- Holds the 3.175 mm stainless shaft of a thin rotor in a tool's spindle, at up to 35,000 rpm and 0.044 N·m. Users change rotors often, and the shaft must then pull out with a light tug.
- Datum: the spindle's lower face. Upward from it runs a 4.97 mm bore, 14.5 mm deep. Its mouth is a cone, 6 mm wide at the face, at 15 degrees to the axis.
- A nut, M8 x 0.75, closes from below with 0.4 N·m. Inside it is 7.2 mm wide, then narrows to 5.5 mm at 30 degrees to the axis. The narrow end lies 4 mm below the datum when tight.
- Spindle and nut are stainless steel.
- The shaft's upper end must stop 10 mm above the datum, since that sets the rotor's height.
- The rotor reaches 73 mm below the datum and has only 0.15 mm round its tip, so it must run true.
- Yearly quantity: 3,000.

The nut and the spindle each offer a cone, so a slit sleeve between them is squeezed at both. I make it of brass, which doesn't seize on stainless steel or score the rotor's shaft.

Two crossed slits, 0.5 mm wide, make four jaws. They run 11 mm up, past the 6.4 mm head and 4 mm into the 4.9 mm shank. The wall there is only 0.85 mm, so the jaws bend easily. The bore is 3.2 mm, and they need to close by just 0.025 mm.

The nut pushes with about 400 / (0.2 x 8) = 250 N. At a friction of 0.15, the 15 degree cone turns that into 250 / tan 23.5° = 575 N on the shaft. That holds 575 x 0.15 x 1.59 = 0.14 N·m, three times the torque. Both cones are too steep to stick, so the jaws let go when the nut is slackened.

The bore is 15 mm deep and closed, which stops the shaft at its height. Bore and cones are turned in one chucking, so the rotor runs true.

The part in build123d (millimetres):

```python
"""Collet. z = 0 is its lower end, 4.98 mm below the spindle's lower face when tight; z points up into the spindle."""

import math
from build123d import *

UP = (Align.CENTER, Align.CENTER, Align.MIN)
CUT = Mode.SUBTRACT
COLLET_D = 4.9
COLLET_BORE = 3.2
COLLET_HEAD = 6.4
COLLET_NOSE = 4.4
COLLET_L = 18
COLLET_DEPTH = 15
COLLET_BACK, COLLET_FRONT, COLLET_LAND, COLLET_SLIT, COLLET_SLIT_L = 15, 30, 2.5, 0.5, 11


def tan(degrees):
    return math.tan(math.radians(degrees))


COLLET_FRONT_L = (COLLET_HEAD - COLLET_NOSE) / 2 / tan(COLLET_FRONT)
COLLET_HEAD_L = COLLET_FRONT_L + COLLET_LAND + (COLLET_HEAD - COLLET_D) / 2 / tan(COLLET_BACK)


def turned(outline):
    """A solid of revolution about z from (r, z) corners."""
    with BuildPart() as solid:
        with BuildSketch(Plane.XZ):
            Polygon(*[(-r, z) for r, z in outline], align=None)
        revolve(axis=Axis.Z)
    return solid.part


with BuildPart() as collet:
    add(turned([(COLLET_BORE / 2, 0), (COLLET_NOSE / 2, 0), (COLLET_HEAD / 2, COLLET_FRONT_L), (COLLET_HEAD / 2, COLLET_FRONT_L + COLLET_LAND),
                (COLLET_D / 2, COLLET_HEAD_L), (COLLET_D / 2, COLLET_L), (0, COLLET_L), (0, COLLET_DEPTH), (COLLET_BORE / 2, COLLET_DEPTH)]))
    with PolarLocations(0, 2, angular_range=180):
        Box(2 * COLLET_HEAD, COLLET_SLIT, COLLET_SLIT_L, align=UP, mode=CUT)

result = collet.part
```
